Two belt motors in a robot arm each stand on a mount that can shift to tension the belt. From the motor's axis, with x toward the driven pulley: the motor has a 60 mm square flange, a 50 mm pilot and four M5 screws on a 70 mm circle, which reach 5 mm past its flange.

The arm offers a ledge on each side, from y ±55 to ±73, with M5 threads at x -20 and 2, y ±62. Two 18 mm cams turn about screws at x 23, y ±64, with 3 mm of throw, and push the mount away from the driven pulley. The belt pulls with up to 145 N above its pretension, up to 19 mm below the ledges; the motor weighs up to 1.7 kg. With two in each arm, that makes 800 a year.

The mount only bridges a 110 mm gap and slides, so a flat plate is enough. It is laser cut from 5 mm steel, with no bends. Five millimetres gives the motor's M5 screws one diameter of thread, and their ends stay flush.

The pilot hole is 50.3 mm. Four slots, 5.5 mm wide with 8 mm between end centres, let the plate move ±4 mm, which covers the cams' ±3 mm.

The ears reach 144 mm across, onto both ledges, but end at x = 14. That edge is where the cams push: 23 - 9 = 14 mm in mid-position. Beyond it the plate narrows to 92 mm. The cams' inner sides come no closer than 64 - 3 - 9 = 52 mm to the middle line, so they turn 6 mm clear of it. At both ends of the slots 5.25 mm of steel remains. The plate is symmetrical about the belt's line, and fits either motor.

The part in CadQuery (millimetres):

```python
"""Motor plate."""

import cadquery as cq

CLEAR = {3: 3.4, 4: 4.5, 5: 5.5, 6: 6.6, 8: 9, 12: 13.5}
J3_MOTOR = {"pilot": 50, "pcd": 70, "screw": 5}  # 400 W with brake
LEDGE_Y = 73
MOUNT_T, MOUNT_L, MOUNT_XS, MOUNT_Y, MOUNT_SLOT = 5, 64, (-20, 2), 62, 8  # thickness, length, and the slots' places and travel
MOUNT_EAR, MOUNT_W = 14, 92  # x at which the ears end, against the cams; width of the part that runs on between the cams


def mount_holes(x, xs=MOUNT_XS):
    return [(x + u, y) for u in xs for y in (-MOUNT_Y, MOUNT_Y)]


ears = cq.Workplane("XY", origin=(-MOUNT_L / 2, 0, 0)).box(
    MOUNT_L / 2 + MOUNT_EAR, 2 * LEDGE_Y - 2, MOUNT_T, centered=(False, True, False)
)

plate = (
    cq.Workplane("XY")
    .box(MOUNT_L, MOUNT_W, MOUNT_T, centered=(True, True, False))
    .union(ears)
    .edges("|Z")
    .fillet(2)
    .pushPoints([(0, 0)])
    .circle(J3_MOTOR["pilot"] / 2 + 0.15)
    .cutBlind(MOUNT_T)
    .pushPoints(mount_holes(0))
    .slot2D(MOUNT_SLOT + CLEAR[5], CLEAR[5])
    .cutBlind(MOUNT_T)
    .polarArray(J3_MOTOR["pcd"] / 2, 45, 360, 4)
    .circle(J3_MOTOR["screw"] / 2)
    .cutBlind(MOUNT_T)
)

result = plate
```
